- One of two parallel bars, above and below, that tie a gripper's finger to its base and keep the finger's direction.
- Datum: the base's pivot, on the base's upper face, z = 0. The finger's pivot is 31 mm away and its upper face is also at z = 0. This bar bears on both faces.
- At each pivot a 4 mm steel barrel ends at z = 4.2 under a 5.7 mm screw head. The barrels turn in the base and the finger, and must turn with this bar.
- The opposite finger has the same bar, mirrored. Centres are 8.4 mm apart at the base and come as near as 7.7 mm at the fingers.
- On the other side a crank arm 7.6 mm wide comes within 8.6 mm, centre to centre.
- Pull: 11 N, its half of the pair's load.
- Dry indoor use, 600 a year.

Width is the tight dimension. With the opposite bar's centre only 7.7 mm away at the closing limit, I make this one 7.6 mm wide with round ends, which leaves 0.1 mm there. That still gives 1.8 mm of wall beside each hole.

Strength isn't the problem: 11 N over (7.6 − 3.97) × 3 mm is about 1 MPa, so printed PETG will do. The 4.2 mm of height is split into a 3 mm bar and a 1.2 mm boss at each end. The 7 mm bosses give a defined ring to rub on and hold the rest of the bar clear of the base and finger.

It prints with the outer face on the bed and the bosses up, so it needs no support. The holes are reamed to 3.97 mm, 0.03 mm under the barrels, so the barrels stay fixed in this bar and turn in its neighbours.

The model, in CadQuery:

```python
"""Upper link, drawn as it prints, upside down: z = 0 is the outer face, and the bosses end at z = 4.2, where they bear on base and finger."""

import cadquery as cq

THROW = 31  # between the eyes of a crank or a link
TIGHT = 0.03  # a reamed seat under its barrel
LEAD_IN = 0.3  # at bores and bosses
BED_CHAMFER = 0.3  # against the first layer's spread
ARM_W = 7.6
LINK_T = 3
BOSS_D = 7
BOSS_H = 1.2
SLEEVE_NUTS = {3: (4, 6, 2), 4: (6, 8, 2.5)}  # barrel (h8), head, key
PIN_D = SLEEVE_NUTS[3][0]
PIVOT_SEAT = PIN_D - TIGHT
LINK_EYES = [(0, 0), (0, -THROW)]


def mouths(body, *diameters):
    """The rims of the bores of these diameters."""
    return body.edges("%CIRCLE").filter(lambda edge: any(abs(2 * edge.radius() - d) < 1e-6 for d in diameters))


bore = PIVOT_SEAT

link = (
    cq.Workplane("XY")
    .center(0, -THROW / 2)
    .slot2D(THROW + ARM_W, ARM_W, 90)
    .extrude(LINK_T)
    .faces("<Z")
    .edges()
    .chamfer(BED_CHAMFER)
)
bosses = cq.Workplane("XY").workplane(offset=LINK_T).pushPoints(LINK_EYES).circle(BOSS_D / 2).extrude(BOSS_H)
link = link.union(bosses).faces(">Z").edges().chamfer(LEAD_IN)
bores = cq.Workplane("XY").pushPoints(LINK_EYES).circle(bore / 2).extrude(LINK_T + BOSS_H)
link = link.cut(bores)
link = mouths(link, bore).chamfer(LEAD_IN)

result = link
```
